Anyone who walks up to our drone must be able to disarm it from outside the rotors, by a toggle switch on a rear leg. Please design the housing for that switch.

The leg is a coated 25.4 mm square tube with 1 mm corners, and it may not be drilled. The housing goes on its outer face, about 450 mm up from the foot. Datum: the middle of that face, with y up the leg. The switch has an M6 bush with a nut and its own O-ring. Behind the panel its case is 13 × 8 mm, and its terminals reach 14 mm deep. The lever locks, so that grass can't flip it, and points away from the leg. A 3.5 mm lead comes down the side of the leg and needs room to bend to the terminals. Wet grass brushes past, and landings are rough. One per aircraft, 24 a year.

With no holes allowed in the leg, the box has to be strapped on. It gets an ear above and below, 18 mm wide and 10 mm long, and a cable tie round each ear and the leg holds it. The ears are 2.5 mm thick.

The leg itself closes the back, so the box is one open shell and needs no lid. It isn't watertight, though: water gets in along the leg and round the lead, and between bare terminals it could pass for a closed switch. So before the box is strapped on, each soldered terminal gets a glue-lined heat-shrink sleeve that reaches from the switch's case onto the wire's insulation. Once shrunk it's about 3 mm thick, and it's bent over while still warm, so that it lies within the 4 mm behind the terminals.

At 24 a year I print it in PA12, face down, with support under the ears, which reach 10 mm out at 17.5 mm above the bed.

Outside it measures 24 × 36 × 20 mm, which keeps it within the leg's width. Walls of 2 mm leave 18 mm of depth: 14 mm for the switch and 4 mm behind its terminals. The front has a 6.2 mm hole for the bush, and the 2 mm panel suits its nut. The lead enters by a 3.8 mm hole in the side, 6 mm off the leg and 10 mm above the middle, beside the switch's case. A 1 mm chamfer takes the sharp edge off the front.

The model, in CadQuery:

```python
"""Switch box. Open toward the leg, to which its two ears are tied. Water gets in, so the switch's terminals are sleeved."""

import cadquery as cq

LEAD_D = 3.5  # the switch's lead
SWITCH_BOX = (24, 36, 20)
SWITCH_WALL = 2
SWITCH_EAR = (18, 10, 2.5)
SWITCH_HOLE = 6.2
SWITCH_OUTLET = (10, 6)  # up from the middle, and off the leg
UP = (True, True, False)

width, length, height = SWITCH_BOX
box = (
    cq.Workplane("XY")
    .box(width, length, height, centered=UP)
    .edges("|Z")
    .fillet(3)
    .faces(">Z")
    .edges()
    .chamfer(1)
)
ears = (
    cq.Workplane("XY")
    .box(SWITCH_EAR[0], length + 2 * SWITCH_EAR[1], SWITCH_EAR[2], centered=UP)
    .edges("|Z")
    .fillet(2)
)
cavity = (
    cq.Workplane("XY")
    .box(width - 2 * SWITCH_WALL, length - 2 * SWITCH_WALL, height - SWITCH_WALL, centered=UP)
    .edges("|Z")
    .fillet(1)
)
hole = cq.Workplane("XY").circle(SWITCH_HOLE / 2).extrude(height)
outlet = (
    cq.Workplane("YZ", origin=(-width / 2, 0, 0))
    .center(*SWITCH_OUTLET)
    .circle((LEAD_D + 0.3) / 2)
    .extrude(1.5 * SWITCH_WALL, both=True)
)

result = box.union(ears).cut(cavity).cut(hole).cut(outlet)
```
